- **Job:** brace each inner corner of a table frame against racking, and hold down a solid oak top that moves across its grain.
- **Datum:** the upright line where the planes of the two aprons' inner faces would meet, at 90 degrees.
- **Post:** it fills that corner and shows a 12 mm wide flat, square to the diagonal, 29.4 mm in from the datum.
- **Aprons:** 19 mm thick oak, 61 and 80 mm deep, top edges level. Screws must not break through them.
- **Top:** 19 mm thick, resting on the aprons. It shifts up to 0.8 mm either way at this corner. A 4 x 75 mm screw with a 16 x 1.5 mm washer holds it from below, nearer to the deeper apron.
- **Hidden** in use.
- **Quantity:** four a table, 1,600 a year, in left and right corners.

A straight block across the corner reaches both aprons and the post at once. Its back is 58.7 mm wide, twice the 29.4 mm, so the 45 degree ends lie flat on the aprons while the back bears on the post.

It is sawn from 19 mm oak offcuts, with mitred ends, and drilled. A depth of 60 mm stays within the shallower apron. It also leaves 13.5 mm of the 75 mm screw in the top.

That screw passes through an 8 mm hole, which gives 2 mm of movement each way where 0.8 is needed. The hole sits 17 mm off centre, between the fixing screws. Because the block is the same above and below its middle, turning it over serves the opposite hand.

Three countersunk 4.5 mm holes take 4 x 35 mm screws, one into the post and one into each apron.

The part in CadQuery (millimetres):

```python
"""Corner block. Its origin in the middle of the back, which bears on the post."""

from math import sqrt
import cadquery as cq

POST = 44
APRON = 19
CORNER_DEPTH, CORNER_PITCH, POST_FLAT = 60, 34, 12  # corner blocks, flush with the aprons' top edge, and the post's flat for them
COUNTERSINK = 8
SCREW_HOLE = 4.5
FLOAT_HOLE = 8
CORNER_BACK = 2 * sqrt(2) * (POST - APRON) - POST_FLAT
CORNER_SCREWS = [(x, 0) for x in (-CORNER_PITCH, 0, CORNER_PITCH)]
CORNER_HOLE = (CORNER_PITCH / 2, -APRON / 2)

block = (
    cq.Workplane("XY")
    .polyline([
        (-CORNER_BACK / 2 - APRON, -APRON),
        (CORNER_BACK / 2 + APRON, -APRON),
        (CORNER_BACK / 2, 0),
        (-CORNER_BACK / 2, 0),
    ])
    .close()
    .extrude(CORNER_DEPTH / 2, both=True)
    .copyWorkplane(cq.Workplane("XZ", origin=(0, -APRON, 0)))
    .pushPoints(CORNER_SCREWS)
    .cskHole(SCREW_HOLE, COUNTERSINK, 90, depth=APRON)
    .copyWorkplane(cq.Workplane("XY", origin=(0, 0, CORNER_DEPTH / 2)))
    .pushPoints([CORNER_HOLE])
    .hole(FLOAT_HOLE, CORNER_DEPTH)
)

result = block
```
